- Carries a servo motor over a robot's elbow reducer and closes the grease room beneath.
- Datum: the top of a ledge inside the elbow's housing. The bore is 172 mm through the ledge and 210 mm above it. The ledge has six M6 threads, 14 mm deep, on a 192 mm circle.
- Motor: 130 mm square, 9 kg, pilot 110 mm across and 5 long, M8 threads on a 145 mm circle, shaft 22 mm across and 55 long.
- Reducer input: 36 mm across, rising 8 mm above the ledge. Its socket for the shaft ends 40 mm below the ledge.
- Torque reaction: about 20 N m at peak.
- Old grease must be let out at the top with the motor in place. Otherwise nothing may leak.
- Volume: 100 a year.

Round seats on both faces call for turning, and a 20 N m reaction leaves aluminium ample. It is 6061-T6, anodised.

An 18 mm flange sets the motor's height: the shaft then ends 37 mm below the ledge, 3 mm short of the socket's bottom. A 171.93 mm spigot, 12 mm deep, centres the part in the ledge. The motor's pilot sits in a 110 mm recess, and a 60 mm bore clears the input.

One way out for grease is left to the motor: the 60 mm bore leads to its shaft. The motor must be ordered with an oil seal there, or grease gets into it and can reach its brake. The other ways are closed here. The spigot has a groove for a 3 mm O-ring, and the motor's recess a step for a 2 mm one. The motor's screws come from below, inside the grease, with counterbores deep enough for sealing rings. The six M6 screws to the ledge stand outside the seal.

A tapped M6 vent lies 76 mm from the axis: inside the O-ring, but beyond the motor's side at 65 mm.

CAD program (OpenSCAD, mm):

```openscad
// Elbow adapter. Carries the motor and shuts the reducer's grease room; copper rings seal the motor's screws.

$fn = 96;
TURNED_FN = 360;  // for the large radii
eps = 0.01;

LARGE_FIT = 0.07;
PITCH_6 = 1;
CLEAR_6 = 6.6;
CLEAR_8 = 9;
COUNTERBORE_8 = [14, 9];  // diameter, depth
ELBOW_MOTOR = [130, 190, 9, 110, 145, 8, 22, 55, 56];
ELBOW_BORE = 210;
LEDGE_BORE = 172;
ELBOW_ADAPTER_T = 18;
ELBOW_ADAPTER_CIRCLE = 192;
VENT_Y = 76;
NIPPLE_THREAD = 10;
FACE_STEP_W = 2.7;
FACE_STEP_H = 1.6;

module circle_of(diameter, count, start = 0) {
    for (k = [0 : count - 1])
        rotate([0, 0, start + 360 * k / count])
            translate([diameter / 2, 0, 0])
                children();
}

// Goes down from the origin.
module bore(d, depth) {
    translate([0, 0, -depth])
        cylinder(d = d, h = depth + eps);
}

module counterbore(clear, head, through) {
    bore(clear, through + eps);
    bore(head[0], head[1]);
}

function toward(from, to, distance) = from + (to - from) * distance / norm(to - from);

// A turned outline [r, z]; a third number is that corner's chamfer.
function broken(points) =
    let (n = len(points))
    [for (i = [0 : n - 1])
        let (p = points[i], corner = [p[0], p[1]])
        each len(p) > 2
            ? [for (other = [points[(i + n - 1) % n], points[(i + 1) % n]])
                toward(corner, [other[0], other[1]], p[2])]
            : [corner]];

VENT_HOLE = [0, VENT_Y];  // its nipple is taken out to let the old grease leave
SPIGOT_H = 12;
ORING_BORE = 167;
GROOVE_W = 4;
GROOVE_Z = -5;
ELBOW_ADAPTER_OUTLINE = [
    [30, -SPIGOT_H, 0.5],
    [(LEDGE_BORE - LARGE_FIT) / 2, -SPIGOT_H, 1],
    [(LEDGE_BORE - LARGE_FIT) / 2, 0],
    [ELBOW_BORE / 2 - 2, 0, 0.5],
    [ELBOW_BORE / 2 - 2, ELBOW_ADAPTER_T, 1],
    [ELBOW_MOTOR[3] / 2 + FACE_STEP_W, ELBOW_ADAPTER_T],
    [ELBOW_MOTOR[3] / 2 + FACE_STEP_W, ELBOW_ADAPTER_T - FACE_STEP_H],
    [ELBOW_MOTOR[3] / 2, ELBOW_ADAPTER_T - FACE_STEP_H, 0.5],
    [ELBOW_MOTOR[3] / 2, ELBOW_ADAPTER_T - 6],
    [30, ELBOW_ADAPTER_T - 6, 0.5]
];

module oring_groove() {
    translate([0, 0, GROOVE_Z - GROOVE_W / 2])
        linear_extrude(height = GROOVE_W)
            difference() {
                circle(d = LEDGE_BORE, $fn = TURNED_FN);
                circle(d = ORING_BORE, $fn = TURNED_FN);
            }
}

module adapter() {
    difference() {
        rotate_extrude($fn = TURNED_FN)
            polygon(broken(ELBOW_ADAPTER_OUTLINE));

        oring_groove();

        translate([0, 0, -SPIGOT_H])
            circle_of(ELBOW_MOTOR[4], 4, 45)
                rotate([180, 0, 0])
                    counterbore(CLEAR_8, COUNTERBORE_8, SPIGOT_H + ELBOW_ADAPTER_T);

        translate([0, 0, ELBOW_ADAPTER_T])
            circle_of(ELBOW_ADAPTER_CIRCLE, 6, 30)
                bore(CLEAR_6, ELBOW_ADAPTER_T + eps);

        translate([VENT_HOLE[0], VENT_HOLE[1], ELBOW_ADAPTER_T]) {
            bore(6, NIPPLE_THREAD);
            bore(6 - PITCH_6, SPIGOT_H + ELBOW_ADAPTER_T + eps);
        }
    }
}

adapter();
```
